- Driven pulley of the short belt in a linear axis. It must turn at a third of the speed of a 16-tooth motor pulley.
- Datum: the outer face of the shaft's fixed bearing, counting outward.
- Bearing: its inner ring is 21.4 mm outside. The pulley must press on this ring alone.
- Shaft: 14 mm, ending at 30.5 mm, with a key 5 x 5 x 25 that stands 2 mm out.
- An end washer, with a spigot 13.9 mm across and 2.5 mm long, is screwed to the shaft and pushes the pulley inward. It also guides the belt's outer edge; the motor pulley guides the inner one.
- Belt: closed HTD 5M, 15 mm wide, middle at 25 mm. Its back runs 1.7 mm above the tooth tips. It must slide on from outside.
- Housing: a wall with a 30 mm hole up to 15 mm, then a belt room reaching 40.2 mm above the axis, closed by a lid at 38 mm.
- Peak torque 11.4 N m, reversing. 500 a year.

Three times 16 gives 48 teeth and a 75.3 mm outside diameter. The belt's back then passes 0.9 mm under the roof of the belt room, so this is about the largest pulley that fits.

It starts as toothed 6061 bar. Hub, bore and nose are turned in one chucking, so the face that meets the bearing is square to the bore. The keyway is broached.

The teeth are 17 mm wide for the 15 mm belt. It needs no flange: washer and motor pulley guide the belt.

The hub reaches through the wall to the bearing. It is 26 mm across, 2 mm clear of the hole all round, with over 3 mm of metal outside the keyway. Only its last 1 mm is turned down to 21 mm, so it presses on the inner ring and misses the seal.

The pulley reaches 3 mm past the shaft's end. That takes the washer's 2.5 mm spigot, and the screw clamps the pulley, not the shaft.

The key bears 11,400 / 7 / 40 = 41 MPa.

The part in CadQuery (millimetres):

```python
"""Large pulley. The shaft's end screw draws its hub against the fixed bearing.

Here z counts inward from the middle of the belt; the bearing's outer face is at z = 25.
"""

import math
import cadquery as cq

TOOTH = 5
CORD = 0.57
GROOVE_R = 1.6
GROOVE_DEPTH = 2.1
TIP_R = 0.45
LARGE_TEETH = 48
SHORT_BELT_W = 15
SHORT_BELT_X = -61
SHORT_FACE = SHORT_BELT_W + 2
LARGE_HUB = (26, 21)
KEY_W = 5
KEY_IN_HUB = 2.3


def tip_radius(teeth):
    return teeth * TOOTH / (2 * math.pi) - CORD


HOUSING_X = 36
MOTOR_D = 14
LARGE_END = -HOUSING_X - SHORT_BELT_X


def rod(d, z0, z1):
    return cq.Workplane("XY", origin=(0, 0, z0)).circle(d / 2).extrude(z1 - z0)


def toothed_section(teeth):
    return (
        cq.Sketch()
        .circle(tip_radius(teeth))
        .parray(tip_radius(teeth) - GROOVE_DEPTH + GROOVE_R, 0, 360, teeth)
        .circle(GROOVE_R, mode="s")
        .reset()
        .vertices()
        .fillet(TIP_R)
    )


def keyed_bore(d, start, end):
    key_top = d / 2 + KEY_IN_HUB
    keyway = (
        cq.Workplane("XY", origin=(0, 0, start))
        .center(key_top / 2, 0)
        .rect(key_top, KEY_W)
        .extrude(end - start)
    )
    return rod(d, start, end).union(keyway)


wheel = (
    cq.Workplane("XY", origin=(0, 0, -SHORT_FACE / 2))
    .placeSketch(toothed_section(LARGE_TEETH))
    .extrude(SHORT_FACE)
    .union(rod(LARGE_HUB[0], 0, LARGE_END - 1))
    .union(rod(LARGE_HUB[1], 0, LARGE_END))
    .cut(keyed_bore(MOTOR_D, -SHORT_FACE / 2, LARGE_END))  # keyed hub 14
)

result = wheel
```
